Our glass rack has six posts in a row, 1000 mm apart, each a tube 80 mm wide, 100 deep and 4 thick, welded at its foot. Glass leans on their fronts. Five large sheets, 3300 mm high, weigh 40 kN and lean 4 degrees, so they push back with 2.8 kN in all. A narrow pack may touch only two posts, and I do not want those two to bend away from the rest.

Design a member for the posts' flat backs that makes them share the push. It will be used at two levels, 700 and 1815 mm up the posts, and should not reach beyond the outer faces of the end posts. The rack is welded and stands indoors. That makes 120 a year.

If two posts take the whole 2.8 kN, each gets 1.4 kN. The two are neighbours, so the free posts either side of the pair stand 3000 mm apart, and each load acts 1000 mm from one of them. Suppose one member alone passes the push to those: the bending moment is 1.4 x 1 = 1.4 kN m.

A rectangular tube of 50 x 40 x 3 mm has a modulus of about 5.7 cm³ in that direction, so alone it would see 246 MPa, just above the 235 at which S235 yields. Under a pair at the rack's end, which has free posts on one side only, it would see three times that, and a second level would not save it.

But the posts do not leave the push to the tubes. Each is welded at its foot, and 1.4 kN about 1.7 m up bends it with 2.4 kN m; on its 38 cm³ that is 63 MPa. With no tubes at all it would bend back about 6.4 mm at the upper level. A tube is bent no further than that from one post to the next, and even if both posts hold it square it sees 6 x 210,000 x 6.4 x 20 / 1000² = 161 MPa. So the tube is strong enough. As it resists that bend it hands part of the push to the neighbours; the two posts then stand out by less than 6.4 mm, though not by nothing. The 50 mm side lies against the posts for a longer weld, and the tube stands out 40 mm.

One length of 5000 mm crosses all six posts and ends at the middle of the outer ones. That leaves 40 mm of each end post to weld on and keeps the ends inside the rack's outline. It is sawn from stock with no holes.

The part in CadQuery (millimetres):

```python
"""Tie bar."""

import cadquery as cq

RACK_POST_XS = [1000 * (k - 2.5) for k in range(6)]
TIE_BAR = (40, 50, 3)
TIE_BAR_HALF = RACK_POST_XS[-1]


def hollow_section(w, h, wall, length):
    """Rectangular tube to EN 10219."""
    outer = cq.Workplane("XY").box(length, w, h).edges("|X").fillet(2 * wall)
    inner = cq.Workplane("XY").box(length, w - 2 * wall, h - 2 * wall).edges("|X").fillet(wall)
    return outer.cut(inner)


result = hollow_section(*TIE_BAR, 2 * TIE_BAR_HALF)
```
